The steel body of a driven roller, one of four under a 10 t skate. Axial positions are from its gear-side end.

- Tyre: TPU, Ø135 × 90 wide, 8 mm thick, moulded on. It must not creep round or sideways.
- Two taper roller bearings 33007 (Ø62 outside), back to back on a fixed axle, at 5 to 26 and 65 to 86. A Ø62 × 7 seal sits outboard of them.
- A spacer up to Ø53 lies between the bearings.
- Gear on the near end: spigot Ø61.94 × 3, six M6 screws and three Ø8 dowels on Ø76, each dowel midway between two screws. The dowels enter 10 mm.
- A fixed plate stands at 97.
- Loads: 24.5 kN down, 17 kN sideways, 590 N m.
- The skate is lifted by a small crane, so save weight.
- 1,200 a year.

Everything here is round about one axis, so the core is turned from C45, Ø119 and 94 mm long. The two bearing seats are then ground to Ø61.98. The outer rings turn under a fixed load and would creep in a loose seat. Between them the bore narrows to Ø54 and gives each ring a shoulder.

Three grooves, 6 wide and 1.5 deep, run around the outside. The tyre flows into them and is locked against side thrust; the bond to the steel carries the torque. TPU holds poorly on bare phosphate, so the steel is knurled, phosphated and primed under the whole tyre.

The dowels take the drive: 590 N m / 38 mm = 15.5 kN, about 5.2 kN each. The six M6 threads are 16 mm deep.

Weight comes out in two places. A Ø100 chamber between the bearings saves about 1.3 kg, and a groove 16 wide and 24 deep in the outer face saves 0.8 kg. A 10 mm web remains between the two.

CAD program (build123d, mm):

```python
"""Roller core."""

from math import cos, radians, sin, tan
from build123d import *

LEAD_IN = 0.5
TIGHT = 0.02  # interference of the bearing rings that turn
TREAD_KEY_W, TREAD_KEY_DEPTH, TREAD_KEYS = 6, 1.5, (-28, 0, 28)
CORE_D = 119
CORE_L = 94
CORE_BORE = 54
CORE_RELIEF_D = 100
CORE_SHOULDER = 5
CORE_GROOVE_PCD, CORE_GROOVE_W, CORE_GROOVE_DEPTH = 89, 16, 24
BEARING_D = 62
BEARING_W = 21
BEARING_SUNK = (5, 8)
CORE_SEATS = (BEARING_SUNK[0] + BEARING_W, CORE_L - BEARING_SUNK[1] - BEARING_W)
GEAR_PCD = 76
GEAR_SCREWS = 6
GEAR_TAP_DEPTH = 16
DOWELS = 3
DOWEL_D = 8
DOWEL_L = 20
DOWEL_ANGLE = 30
BOTTOM = (Align.CENTER, Align.CENTER, Align.MIN)
CUT = Mode.SUBTRACT
Z = Vector(0, 0, 1)


def outline(corners, plane=Plane.XY):
    """A sketch through corners (x, y), or (x, y, radius) where it is rounded."""
    with BuildSketch(plane) as sketch:
        Polygon(*[c[:2] for c in corners], align=None)
        for x, y, radius in (c for c in corners if len(c) == 3):
            fillet(sketch.vertices().sort_by_distance((x, y, 0))[0], radius)
    return sketch.sketch


def turned(corners, mode=Mode.ADD):
    """Revolves corners (radius, z) about the z axis."""
    revolve(outline(corners, Plane.XZ), Axis.Z, mode=mode)


def facing(at, way):
    return Location(Plane(Vector(at), z_dir=way))


def rod(at, way, d, length, mode=Mode.ADD):
    with Locations(facing(at, way)):
        Cylinder(d / 2, length, align=BOTTOM, mode=mode)


def drill(seats, d, depth):
    """Holes that run down from each seat, square to it."""
    with Locations(*[seat * Pos(0, 0, -depth) for seat in seats]):
        Cylinder(d / 2, depth, align=BOTTOM, mode=CUT)


def blind(seats, d, depth, tap=None):
    """Drilled holes with their points; tap: the size and depth of their thread, or of a dowel's plain bore."""
    drill(seats, d, depth)
    with Locations(*[seat * Pos(0, 0, -depth) * Rot(180, 0, 0) for seat in seats]):
        Cone(d / 2, 0, d / 2 / tan(radians(59)), align=BOTTOM, mode=CUT)
    if tap:
        drill(seats, *tap)


def polar(diameter, count, start=0):
    angles = [radians(start + 360 * k / count) for k in range(count)]
    return [(diameter / 2 * cos(a), diameter / 2 * sin(a)) for a in angles]


def rims(part, *radii):
    """The circular edges of these radii."""
    return part.edges().filter_by(GeomType.CIRCLE).filter_by(lambda e: any(abs(e.radius - r) < 1e-3 for r in radii))


GEAR_HOLES, DOWEL_HOLES = polar(GEAR_PCD, GEAR_SCREWS), polar(GEAR_PCD, DOWELS, DOWEL_ANGLE)


def keyed(middle):
    """The corners of the face between core and tread, upward through its three keying grooves."""
    r, low, half = CORE_D / 2, CORE_D / 2 - TREAD_KEY_DEPTH, TREAD_KEY_W / 2
    return [c for z in TREAD_KEYS for c in ((r, middle + z - half), (low, middle + z - half), (low, middle + z + half), (r, middle + z + half))]


seat, (inner, outer) = (BEARING_D - TIGHT) / 2, CORE_SEATS
with BuildPart() as core:
    turned([(seat, 0), (CORE_D / 2, 0), *keyed(CORE_L / 2), (CORE_D / 2, CORE_L), (seat, CORE_L), (seat, outer), (CORE_BORE / 2, outer), (CORE_BORE / 2, inner), (seat, inner)])
    rod((0, 0, inner + CORE_SHOULDER), Z, CORE_RELIEF_D, outer - inner - 2 * CORE_SHOULDER, CUT)
    chamfer(rims(core, seat, CORE_D / 2).filter_by(lambda e: not 0 < e.arc_center.Z < CORE_L), LEAD_IN)
    with BuildSketch(Plane.XY.offset(CORE_L)):
        Circle((CORE_GROOVE_PCD + CORE_GROOVE_W) / 2)
        Circle((CORE_GROOVE_PCD - CORE_GROOVE_W) / 2, mode=CUT)
    extrude(amount=-CORE_GROOVE_DEPTH, mode=CUT)
    blind([facing((x, y, 0), -Z) for x, y in GEAR_HOLES], 5, GEAR_TAP_DEPTH + 4, (6, GEAR_TAP_DEPTH))
    blind([facing((x, y, 0), -Z) for x, y in DOWEL_HOLES], DOWEL_D - 0.2, DOWEL_L / 2, (DOWEL_D, DOWEL_L / 2))

result = core.part
```
